The front of a 5.4 kg pushing robot needs a piece that meets opponents and shields the front tyres. One is needed a year, for indoor use.

Datum: the vertical plane of the frame's front, at mid-width, on the floor. Sizes in mm.

- Two frame rails end on this plane, from 109 to 117 each side of the middle. Each has M4 tapped holes 113 out, 40 and 62 high.
- A 1.5 sheet wall between them has 4.5 holes 50 out each side, 46 high. Its windows, from 22 to 70 high and as far as 99 out each side, must be closed by this part.
- The tyres and their caps reach 170 out each side and end 8.5 behind the plane.
- A cover plate's lip comes down to 73 high above this part.
- An 18 wide tow post stands 12.5 ahead of the plane, 101 to the left, with its foot 71 high. An M4 screw and nut hold it.
- Loads: 300 N rearward on the upper front edge; 150 N forward, 24 above the post's foot.
- Screws must be reachable from the front.

This is a beam across two rails 226 mm apart, with a level seat for the post. A stock 6063 channel, 50 x 25 x 3 mm, gives both with only sawing and drilling.

It opens forward, so its web lies flat on the rails and every screw and the post's nut can be reached. At 344 mm it stands 2 mm past the tyre caps each side. From 21 to 71 high, it covers the wall's windows with 1 mm to spare above and below.

A 300 N hit at mid-span gives 300 x 226 / 4 = 17 N m. With a section modulus of about 930 mm³ that would be 18 MPa at mid-height. On the upper edge, the upper half of the channel takes nearly all of it: 17 N m on about 465 mm³ is 37 MPa, still far below the 170 MPa or so at which 6063-T6 yields. A hit at the end, 55 mm outside the rail, gives much the same.

The tow pull bends the upper flange with 150 x 24 = 3.6 N m. Spread over about 37 mm of 3 mm flange at the web, that is 65 MPa. It is higher beside the post's hole, so a pull test should confirm it.

Six 4.5 mm holes in the web meet the rails and the wall; one in the upper flange takes the post.

The part in FreeCAD (millimetres):

```python
"""Bumper. Its origin is on the frame's front plane at mid-width, but at the channel's mid-height, 46 above the floor. X points forward, Y left."""

import FreeCAD as App
import Part
from FreeCAD import Vector

M4_CLEAR = 4.5
RAIL_Y = 117
RAIL_L, RAIL_T = 288, 8
FRAME_END = RAIL_L / 2
RAIL_MID_Y = RAIL_Y - RAIL_T / 2
END_SCREWS_Z = (40, 62)
WALL_SCREW_Y, WALL_SCREW_Z = 50, 46
BUMPER_L, BUMPER_H, BUMPER_W, BUMPER_T, BUMPER_Z = 344, 50, 25, 3, 21
POST_X = FRAME_END + BUMPER_W / 2
POST_Y = 101
SIDES = (-1, 1)  # right, left
END_SCREWS = [(side * RAIL_MID_Y, z) for side in SIDES for z in END_SCREWS_Z]


def bumper_holes():
    """Mouth and direction of each screw hole in the bumper."""
    web = END_SCREWS + [(side * WALL_SCREW_Y, WALL_SCREW_Z) for side in SIDES]
    return [(Vector(0, y, z - BUMPER_Z - BUMPER_H / 2), Vector(1, 0, 0)) for y, z in web] + [(Vector(POST_X - FRAME_END, POST_Y, BUMPER_H / 2), Vector(0, 0, -1))]


bumper = Part.makeBox(BUMPER_W, BUMPER_L, BUMPER_H, Vector(0, -BUMPER_L / 2, -BUMPER_H / 2))
channel = Part.makeBox(BUMPER_W, BUMPER_L, BUMPER_H - 2 * BUMPER_T, Vector(BUMPER_T, -BUMPER_L / 2, BUMPER_T - BUMPER_H / 2))
bumper = bumper.cut(channel)
for mouth, way in bumper_holes():
    bumper = bumper.cut(Part.makeCylinder(M4_CLEAR / 2, BUMPER_T, mouth, way))

result = bumper
Part.show(result)
```
